- Joins a robot's base drum to the deck of its pedestal; 150 a year.
- Datum: the base axis and the plate's upper face, x forward.
- Below: an 8 mm steel deck with a 160 mm hole and four M16 clearance holes on a 280 mm square.
- Above: a 254 mm drum with a 150 mm spigot 8 mm long, eight M12 threads on a 196 mm circle from 22.5°, and a 10 mm dowel at x = 98. The drum hides its threads from above. Screw heads and leads need the centre open.
- A stop block at x = 155 has two M12 screws 26 mm apart along x. A crash puts 35 kN sideways on it, about 28 mm up.
- Guard rails on 12 mm posts with M6 screws: x = -152 and -72 at y = -168; x = 82 and 162 at y = 168. A 4 mm pin at x = 105, y = 168.
- Tilting moment: up to 1,700 N m in work. In a crash the upper arm strikes its rear stop with 64 kN, 140 mm from the shoulder axis: about 9,000 N m.

The drum's screws must come from below, with their heads sunk so that the plate lies flat on the deck. The deck's bolts come from above, and I sink their heads too. In 30 mm of S235 an M16 head sinks 17 mm from above with 13 mm left under it. An M12 head sinks 13 mm from below with 17 mm left.

At 9,000 N m, in a crash, the most loaded drum screw carries 4 x 9,000 / (8 x 0.196) = 23 kN. A pair of deck bolts shares 9,000 / 0.28 = 32 kN. The proof load of a class 12.9 screw is 82 kN in M12 and 152 kN in M16, so both hold. In work, at 1,700 N m, they carry 4.3 kN and 6.1 kN.

The stop block's threads are 21 mm deep, 1.75 diameters, because the crash tries to lever the block off.

The guard posts reach y = 174, so the plate is 360 mm square. It is flame cut from ground plate, then bored to 150 mm right through. This centres the spigot and keeps the middle open. Four 6.6 mm holes under the drum hold it down on the mill.

CAD program (CadQuery, mm):

```python
"""Mounting plate."""

import cadquery as cq

COARSE = {3: 0.5, 4: 0.7, 5: 0.8, 6: 1, 8: 1.25, 10: 1.5, 12: 1.75, 16: 2}
CLEARANCE = {3: 3.4, 4: 4.5, 5: 5.5, 6: 6.6, 8: 9, 10: 11, 12: 13.5, 16: 17.5}
COUNTERBORE = {3: 6.5, 4: 8, 5: 10, 6: 11, 8: 15, 10: 18, 12: 20, 16: 26}
LEAD = 0.5  # lead-in chamfer of bores and spigots


def about(at, points):
    return [(at[0] + u, at[1] + v) for u, v in points]


PLATE, PLATE_THICK, PLATE_BOLTS = 360, 30, 280
GUARD_PITCH = 80
LOW_GUARD_AT = (-112, -168)
HIGH_GUARD_AT = (122, 168)
HIGH_GUARD = 36
GUARD_SCREWS = [(-GUARD_PITCH / 2, 0), (GUARD_PITCH / 2, 0)]
GUARD_PIN, GUARD_PIN_AT = (4, 45), about(HIGH_GUARD_AT, [(-17, 0)])
BASE_SPIGOT = 150
BASE_CIRCLE = 196
SEAT_PRESS = 0.02  # the reamed seats of m6 dowels are this much under size
STOP_RADIUS = 155
STOP_BLOCK_SCREWS = [(-13, 0), (13, 0)]
STOP_SCREW = 12


def core_depth(d, depth):
    """How deep a blind tapped hole is drilled."""
    return depth + 2.5 * COARSE[d]


def tapped(body, points, d, depth):
    """Blind tapped holes, with the core drilled deeper than the thread."""
    return (
        body.pushPoints(points).hole(d, depth)
        .pushPoints(points).hole(d - COARSE[d], core_depth(d, depth))
    )


PLATE_CORNER, BOLT_SINK, BASE_SINK = 6, 17, 13

plate = (
    cq.Workplane("XY", origin=(0, 0, -PLATE_THICK))
    .box(PLATE, PLATE, PLATE_THICK, centered=(True, True, False))
    .edges("|Z").fillet(PLATE_CORNER)
    .faces(">Z").edges().chamfer(1)
)

# spigot bore with its lead-in
plate = (
    plate.faces(">Z").workplane(origin=(0, 0, 0))
    .hole(BASE_SPIGOT)
    .faces(">Z").edges(cq.selectors.RadiusNthSelector(-1)).chamfer(LEAD)
)

# base screws, sunk from below
plate = (
    plate.faces("<Z").workplane(origin=(0, 0, 0))
    .polarArray(BASE_CIRCLE / 2, 22.5, 360, 8)
    .cboreHole(CLEARANCE[12], COUNTERBORE[12], BASE_SINK)
)

# plate bolts and dowels, from above
plate = (
    plate.faces(">Z").workplane(origin=(0, 0, 0))
    .rarray(PLATE_BOLTS, PLATE_BOLTS, 2, 2)
    .cboreHole(CLEARANCE[16], COUNTERBORE[16], BOLT_SINK)
    .pushPoints([(BASE_CIRCLE / 2, 0)]).hole(10 - SEAT_PRESS, 12)
    .pushPoints(GUARD_PIN_AT).hole(GUARD_PIN[0] - SEAT_PRESS, GUARD_PIN[1] - HIGH_GUARD)
)

plate = tapped(plate, about(LOW_GUARD_AT, GUARD_SCREWS) + about(HIGH_GUARD_AT, GUARD_SCREWS), 6, 16)
plate = tapped(plate, about((STOP_RADIUS, 0), STOP_BLOCK_SCREWS), STOP_SCREW, 21)

# hold it on the mill
plate = plate.polarArray(220 / 2, 45, 360, 4).hole(CLEARANCE[6])

result = plate
```
